- Part of the steering knuckle of a heavy container carrier: it holds the upper steering pin over the axle's end.
- Datum: the pin's axis, x outward to the wheel; z from the wheel's axis.
- Pin: 70 mm journal. Its 154 mm flange seats on top at z 222.5, with four M16 screws on a 126 circle at 45°.
- Below: a shim of 90 and a lip seal of 106 outside diameter run against a face at z 177.5, square to the pin.
- The axle's end, with seal and bearing already on it, slides in from the inner side.
- Wheel plate: x 92.5 to 142.5, top edge at z 175. Two gussets 25 thick at y ±127.5 reach inward to x -37.5, also up to z 175.
- Load: about 140 kN across the pin in a laden full stop, acting in the axle's bush at about z 133.
- Steers up to 35° each way, in dirt and salt water.
- Yearly need: 800.

Pin and bearing need two parallel faces square to one bore, and welding would pull them out of true. So the lug is flame cut from 50 mm S355 plate and welded to the wheel plate and gussets. After stress relief it is bored and faced 2.5 mm on each side. That leaves 45 mm at the pin, where 140 kN gives 140,000 / (70 x 45) = 44 MPa in the bore. The load acts 67 mm below the plate's middle, so it also bends the plate, and that counts for more: 140,000 x 67 = 9.4 million N mm, on 230 x 45² / 6 = 77,600 mm³ beside the bore, gives 121 MPa. S355 of this thickness yields at 335 MPa.

The faced seats are 158 wide, 4 mm over the pin's flange. They run out through the inner edge, so the axle's end can slide in without meeting a step.

The lug is 300 wide, 10 mm beyond each gusset, which leaves a ledge for the weld. It narrows to a nose 85 mm inside the pin. Four 6.6 mm holes take the screws that hold it on the mill. They lie at x -25 and x 60, y ±100, where they go clear through between the gussets. An outer pair spread wider, to x 105, would stand over the wheel plate, which begins at x 92.5 and would shut them once it is welded on: they could take no screw, and would leave two deep pits for salt water.

The model, in build123d:

```python
"""Upper knuckle lug. Origin on the pin's axis, midway through the 50 mm plate, which is z 200 in the brief; X runs outward to the wheel."""

import math
from build123d import *

PIN_D = 50
KINGPIN_D = 70
KINGPIN_FLANGE = (154, 20)
KINGPIN_PCD = 126
FACING, FACING_PLAY = 2.5, 4  # the pin's seats are milled after welding: their depth, and how much wider they are than its flange
KNUCKLE_T = 50
KNUCKLE_FACE = 140
KNUCKLE_NOSE = 85
KNUCKLE_CHEEK_Y = 140
CHEEK_REACH = 130
CYLINDER_ARM = 210
TIE_ARM = 340
FIXTURE_D = 6.6  # holes by which wide plates are screwed down on the mill
SIDES = (1, -1)


def outline(*points):
    return Polygon(*points, align=None)


def holes(d, *places):
    """Round holes in the open sketch."""
    with Locations(*places):
        Circle(d / 2, mode=Mode.SUBTRACT)


def grid(w, h, at=(0, 0)):
    return [(at[0] + i * w / 2, at[1] + j * h / 2) for i in SIDES for j in SIDES]


def ring(pcd, count, start=0):
    return [(pcd / 2 * math.cos(a), pcd / 2 * math.sin(a)) for a in (math.radians(start + 360 * k / count) for k in range(count))]


KNUCKLE_LUG_HALF, FACING_W = KNUCKLE_CHEEK_Y + 10, KINGPIN_FLANGE[0] + FACING_PLAY
facing = FACING
ackermann = None
facing = facing

half, nose, shoulder = KNUCKLE_LUG_HALF, KNUCKLE_NOSE, KNUCKLE_FACE - KNUCKLE_T - CHEEK_REACH - 20
arm = [(shoulder, half)] if ackermann is None else [(80, half + 50), (ackermann + 55, TIE_ARM + 58), (ackermann - 55, TIE_ARM + 58)]
with BuildPart() as lug:
    with BuildSketch() as sketch:
        outline((KNUCKLE_FACE, -half), (KNUCKLE_FACE, half), *arm, (-nose, 55), (-nose, -55), (shoulder, -half))
        fillet(sketch.vertices().filter_by(lambda v: v.X < KNUCKLE_FACE - 1), 25)
        holes(KINGPIN_D, (0, 0))
        holes(16, *ring(KINGPIN_PCD, 4, 45))
        holes(FIXTURE_D, *grid(85, 200, (17.5, 0)))  # between the gussets and clear of the wheel plate, so they stay open
        if ackermann is not None:
            holes(PIN_D, (0, CYLINDER_ARM), (ackermann, TIE_ARM))
            holes(FIXTURE_D, (ackermann / 2, (CYLINDER_ARM + TIE_ARM) / 2))
    extrude(amount=KNUCKLE_T / 2, both=True)
    for s in SIDES if facing else ():
        with BuildSketch(Plane.XY.offset(s * KNUCKLE_T / 2)):
            Circle(FACING_W / 2)
            Rectangle(2 * nose, FACING_W, align=(Align.MAX, Align.CENTER))
        extrude(amount=-s * facing, mode=Mode.SUBTRACT)

result = lug.part
```
